The rear bearing bracket of a fan-cooled alternator has four windows through which all its cooling air enters. They must be screened against fingers and objects.

Datum: the shaft's axis, and the outer face of the bracket's web.
- Flat seat on the web: from radius 71 to radius 208. A bearing hub stands out inside it, and a flange outside it.
- Windows: between radius 78 and radius 188, parted by four spokes 50 wide at 45° to the horizontal.
- Each spoke has a tapped M6 hole, on a 340 circle.
- The nearest turning part is a winding 26 behind the web's outer face.
- ISO 13857 asks 20 behind slots up to 8 wide; IP23 keeps out a 12.5 ball.
- Damp outdoor air, inside a canopy.
- One a set, 300 a year; little resistance to the air.

One flat disc covers all four windows. It is 404 across with a 144 hole for the hub, so it stays on the flat seat and clear of the casting's fillets. It is laser-cut from 1.5 mm DC01 and powder-coated.

The winding turns 26 behind the screen, which permits slots of 8 with their 20 mm distance. Each window has eight straight slots at a pitch of 12, which leaves bars of 4. Their lengths, from 96 to 225, follow the window's shape. Three ties, each 8 wide, cross them: one in the window's middle and one 52 to each side. That leaves 1,154 mm of slot in each window, so the open area is 4 × 1,154 × 8 = 36,900 mm².

Without the ties, the bars are too weak to keep fingers out. The longest then run free for 200, and a thumb's 30 N in the middle of one gives 30 × 200 / 8 = 750 N mm on a section of 4 × 1.5² / 6 = 1.5 mm³. That is 500 MPa, and DC01 yields at 140 to 280. The bar stays bent and its slot opens beyond 8, where ISO 13857 asks 80 instead of 20. With the ties, no bar spans more than 45, and the same push gives 113 MPa. A tie runs up to 92 between the solid middle and the rim. Even if it takes the push alone, that is 30 × 92 / 8 = 345 N mm on 8 × 1.5² / 6 = 3 mm³, or 115 MPa; a tie 6 wide would reach 153.

Over the spokes the sheet stays solid. No air passes there anyway, and the solid strips tie the rim to the middle and take the four M6 screws in 6.6 holes.

The model, in CadQuery:

```python
"""Inlet screen. Slots over each window of the bearing bracket."""

import math
import cadquery as cq

CLEAR = {4: 4.5, 5: 5.5, 6: 6.6, 8: 9, 10: 11, 12: 13.5}  # clearance holes, ISO 273 medium
GUARD_SLOT = 8
TIE_W, TIE_PITCH = 8, 52  # ties across the slots, so that a thumb can't bend the bars apart
CAST_FILLET = 4
VENT_SCREEN_T = 1.5
BRACKET_HUB = 134
BRACKET_SPOKE = 50
BRACKET_WINDOW = (156, 376)
REAR_SCREEN_D, REAR_SCREEN_CIRCLE = 404, 340


def ring_of(circle, count):
    """The points of a bolt circle, astride the centre lines."""
    return [(circle / 2 * math.cos(a), circle / 2 * math.sin(a)) for a in ((2 * k + 1) * math.pi / count for k in range(count))]


inner, outer = BRACKET_WINDOW[0] / 2, BRACKET_WINDOW[1] / 2
screen = (
    cq.Workplane("XY")
    .circle(REAR_SCREEN_D / 2)
    .circle(BRACKET_HUB / 2 + CAST_FILLET + 1)
    .extrude(VENT_SCREEN_T)
)
ties = (  # for the left and right windows; a quarter turn gives the other two theirs
    cq.Workplane("XY")
    .pushPoints([(0, k * TIE_PITCH) for k in (-1, 0, 1)])
    .rect(REAR_SCREEN_D, TIE_W)
    .extrude(VENT_SCREEN_T)
)
for r in range(int(inner) + 10, int(outer) - 5, 12):
    half = min(r - BRACKET_SPOKE / math.sqrt(2), math.sqrt(outer ** 2 - r ** 2))
    slots = (
        cq.Workplane("XY")
        .polarArray(r, 0, 360, 4)
        .rect(GUARD_SLOT, round(2 * half))
        .extrude(VENT_SCREEN_T)
    )
    slots = slots.cut(ties).cut(ties.rotate((0, 0, 0), (0, 0, 1), 90))
    screen = screen.cut(slots)

holes = (
    cq.Workplane("XY")
    .pushPoints(ring_of(REAR_SCREEN_CIRCLE, 4))
    .circle(CLEAR[6] / 2)
    .extrude(VENT_SCREEN_T)
)
result = screen.cut(holes)
```
